The bed of a load carrier needs a deck for 500 kg of spread load. Its frame is 1,000 mm wide and 1,150 long, with edge tubes 40 mm wide. Measured from the front edge, cross bars 20 mm wide lie at 255, 480 and 800 mm, and from 490 to 1,110 mm two lengthwise tubes 40 mm wide run 225 mm either side of the middle. A headboard takes the first 31.2 mm. A removable hatch, 472 × 638 mm, centred at 800 mm, has to lie flush in the deck. Side boards swing 4 mm above the frame, and a cable in a grommet for a 12 mm hole comes through 440 mm left of the middle, 61 mm from the front, into a post 60 mm square that stands on the deck. Outdoor use; 300 a year.

One flat sheet does it: 2 mm S235, cut by laser with all its openings and stitch welded to the frame. Two millimetres also suits the grommet and leaves 2 mm under the side boards.

The widest strip without support is 215 mm, between a lengthwise tube and the edge tube. Spread over the deck, 500 kg is about 4.5 kPa, which bends that strip with 26 N m per metre, or 39 MPa. A heavy load on a sharp corner can still dent it.

The sheet measures 976 × 1,105.8 mm. It ends 12 mm inside the frame's sides and rear, which leaves a ledge for the weld, and 1 mm behind the headboard. The hatch's window is 474 × 640 mm, 1 mm clear all round. Its edges fall on the bars and tubes, so deck and hatch both rest on them. The cable's 12 mm hole is cut in the same run.

The part in CadQuery (millimetres):

```python
"""Floor.

The origin is the middle of the sheet's underside, 585.1 mm behind the frame's front edge; x points left, y rearward, z up.
"""

import cadquery as cq

HOOP_TUBE = (45, 30, 1.5, 3)
STAND_TUBE = (60, 60, 1.5, 3)
BED_L = 1150
BED_W = 1000
BEARER_Y = (255, 480, 800)
FLOOR_T = 2
FLOOR_INSET = 12
PANEL_T = 1.2
HATCH_Y, BAY_STEP = BEARER_Y[2], BEARER_Y[2] - BEARER_Y[1]
HATCH_W = 472
HATCH_GAP = 1
HEAD_D = HOOP_TUBE[1]
STAND_X = 440
STAND_Y = HEAD_D + PANEL_T + STAND_TUBE[1] / 2
GROMMET_HOLE = 12
FLOOR = (BED_W - 2 * FLOOR_INSET, BED_L - FLOOR_INSET - HEAD_D - PANEL_T - 1)
FLOOR_Y = BED_L - FLOOR_INSET - FLOOR[1] / 2
HATCH = (HATCH_W, 2 * (BAY_STEP - HATCH_GAP))

hatch_opening = (
    cq.Workplane("XY", origin=(0, HATCH_Y - FLOOR_Y, 0))
    .rect(*(size + 2 * HATCH_GAP for size in HATCH))
    .extrude(FLOOR_T)
    .edges("|Z")
    .fillet(8 + HATCH_GAP)
)

floor = (
    cq.Workplane("XY")
    .rect(*FLOOR)
    .extrude(FLOOR_T)
    .edges("|Z")
    .fillet(4)
    .cut(hatch_opening)
    .faces(">Z")
    .workplane(origin=(STAND_X, STAND_Y - FLOOR_Y, 0))
    .hole(GROMMET_HOLE)
)

result = floor
```
